- Gives a robot thumb a soft tip that grips smooth mugs and tools. One per hand, 100 a year.
- Datum: middle of the thumb's last joint axis, which is x; z to the tip at 33, palm side counted as v; mm.
- Core inside: 9.4 wide; side outline (z, v) = (3,-7.4), (20,-6.4), (28,-4.8), (28,0), (20,4), (3,6.8).
- A hard nail on the core's back, 10 wide with 3.5 corners, runs from z 24 to the tip, down to v -3.4, and must stay bare.
- The fork at the joint has cheeks of radius 9. At the full bend of 107 degrees the next link's palm side lies on a plane through the axis, 37 degrees from z.
- Tip force 4.6 N steady, 20 N at most. It must stay on without glue, and come off for repairs.

Soft, grippy and removable points to silicone. I cast it in a split mould round a mandrel that forms the inside. Silicone stretches off the mandrel, so the closed tip needs no draft inside.

The inside is 0.15 mm smaller than the core on every wall. That stretch holds the skin on, and the window round the nail is undersized in the same way, so its edge stays tight.

The pad is where the thumb touches things. It grows from about 3 mm thick at z 12 to more than 3.5 mm at z 20, and the sides are up to 5 mm.

At the joint the skin is cut back 0.3 mm clear of the fork's cheeks. Its palm side ends on a plane at 36 degrees, one degree short of the neighbour at full bend, so the two skins don't fight the joint. A bevel frees the back.

The part in build123d (millimetres):

```python
"""Thumb tip skin."""

import math
from functools import cache
from build123d import *

PLAY = 0.3  # between the skin and the fork's cheeks, which pass each other
GRIP = 0.15  # each wall of a skin is stretched so far over its core
DIGIT_W = 18.2
MIDDLE_RANGE = (-15, 107)
BACK_FACE = 60  # a link's back ends on a plane at this angle to its length
BEVEL_AT = 54
TIP_CORE_W = 9.4
NAIL_W, NAIL_L, NAIL_R = 10, 9, 3.5
FINGERTIP = [(2, 18.2, -8.6, 8.6, 4, 0.15), (10, 17.8, -8.6, 8.8, 4, 0.15), (18, 16.8, -8, 9, 4, 0.25), (25, 16.2, -6.6, 10, 4.4, 0.5), (32, 16.2, -4, 11.2, 5.4, 0.8),
             (37, 14.6, -2, 11.4, 5.6, 1), (40.4, 11.4, -0.5, 10.3, 4.6, 1), (42.3, 7.2, 1, 8, 2.9, 1), (43, 3.4, 2.3, 5.6, 1.3, 1)]
FINGERTIP_CORE = [(3, -6.6), (17, -6), (25, -4.4), (33, -1.4), (38, 1), (38, 5), (3, 6.6)]
THUMB_TIP = [(2, 19, -10.2, 8.8, 4, 0.15), (10, 19, -10, 8.2, 4, 0.2), (17, 18.6, -9.2, 7.8, 4.6, 0.4), (23, 17.8, -8.2, 7.4, 5.4, 0.7), (27.5, 15.6, -7.4, 6, 5.4, 1),
             (30.6, 12.2, -6.8, 3.2, 4.2, 1), (32.3, 8.2, -6.2, -0.2, 2.5, 1), (33, 4, -5.2, -2.4, 1.1, 1)]
THUMB_CORE = [(3, -7.4), (20, -6.4), (28, -4.8), (28, 0), (20, 4), (3, 6.8)]
KINDS = {"index": (38, 8.5, 40.5, FINGERTIP, FINGERTIP_CORE, 3.2), "middle": (38, 8.5, 42, FINGERTIP, FINGERTIP_CORE, 3.2),
         "little": (30, 8.5, 37, FINGERTIP, FINGERTIP_CORE, 3.2), "thumb": (33, 9, 33, THUMB_TIP, THUMB_CORE, -3.4)}
FLEX = Plane((0, 0, 0), x_dir=(0, 0, 1), z_dir=(1, 0, 0))  # a bending joint: x along the link, y to the palm side, z the axis


def polar(r, degrees):
    return r * math.cos(math.radians(degrees)), r * math.sin(math.radians(degrees))


def section(plane, x0, x1, y0, y1, corner, roundness=1.0):
    """A rectangle whose corners are facets, arcs or in between."""
    inset = corner * (0.5 - 0.207 * roundness)
    corners = [((x1, y1 - corner), (x1 - inset, y1 - inset), (x1 - corner, y1)), ((x0 + corner, y1), (x0 + inset, y1 - inset), (x0, y1 - corner)),
               ((x0, y0 + corner), (x0 + inset, y0 + inset), (x0 + corner, y0)), ((x1 - corner, y0), (x1 - inset, y0 + inset), (x1, y0 + corner))]
    edges = []
    for k, arc in enumerate(corners):
        edges += [Edge.make_three_point_arc(*arc), Edge.make_line(arc[2], corners[(k + 1) % 4][0])]
    return plane * Wire(edges)


def digit_form(rows):
    return Solid.make_loft([section(Plane.XY.offset(u), -w / 2, w / 2, -palm, -back, corner, roundness) for u, w, back, palm, corner, roundness in rows])


@cache
def tip_form(kind):
    length, rows = KINDS[kind][2:4]
    return digit_form([(u * length / rows[-1][0], *rest) for u, *rest in rows])


def slab(face, plane, a, b, mode=Mode.ADD):
    """Extrudes a sketch, laid on the plane, from a to b along the plane's normal."""
    extrude(plane.offset(a) * face, b - a, dir=plane.z_dir, mode=mode)


def outline(*points):
    return Face(Wire.make_polygon(points))


def disc(r, x=0.0, y=0.0):
    return Face(Wire.make_circle(r, Plane((x, y, 0))))


def sector(r, a, b):
    arc = Edge.make_three_point_arc(polar(r, a), polar(r, (a + b) / 2), polar(r, b))
    return Face(Wire([Edge.make_line((0, 0), polar(r, a)), arc, Edge.make_line(polar(r, b), (0, 0))]))


def stop_face(limits):
    """Both links' palm sides end on planes at this angle, and stand one degree apart at full flexion."""
    return (179 - limits[1]) / 2


def child_room(limits):
    return sector(80, -BACK_FACE, stop_face(limits))


def joint_room(fork_r):
    """What a skin leaves free at a joint: the fork's cheeks, and the bevel on its back."""
    u, v = polar(fork_r + PLAY, BEVEL_AT)
    return disc(fork_r + PLAY) + outline((u, -v), (u + 5, -v - 5), (-u - 5, -v - 5), (-u, -v), (0, 0))


def nail_window(kind, under=0.0):
    length, down_to = KINDS[kind][2], KINDS[kind][5]
    with BuildPart() as window:
        with BuildSketch(Plane.XZ.offset(down_to - under)), Locations((0, length - NAIL_L + 8)):
            RectangleRounded(NAIL_W - 2 * under, 16 - 2 * under, NAIL_R - under)
        extrude(amount=-20)
    return window.part


def tip_core(kind, under=0.0):
    length, rows, core = KINDS[kind][2:5]
    side = outline(*[(u * length / rows[-1][0], v) for u, v in core])
    with BuildPart() as bone:
        slab(Face(side.outer_wire().offset_2d(-under, Kind.INTERSECTION)) if under else side, FLEX, under - TIP_CORE_W / 2, TIP_CORE_W / 2 - under)
    return bone.part


def tip_skin_side(kind):
    return child_room(MIDDLE_RANGE) - joint_room(KINDS[kind][1])


def tip_skin_body(kind):
    with BuildPart() as body:
        add(tip_form(kind))
        slab(tip_skin_side(kind), FLEX, -DIGIT_W, DIGIT_W, Mode.INTERSECT)
    return body.part


kind = "thumb"

with BuildPart() as skin:
    add(tip_skin_body(kind))
    add([tip_core(kind, GRIP), nail_window(kind, GRIP)], mode=Mode.SUBTRACT)

result = skin.part
```
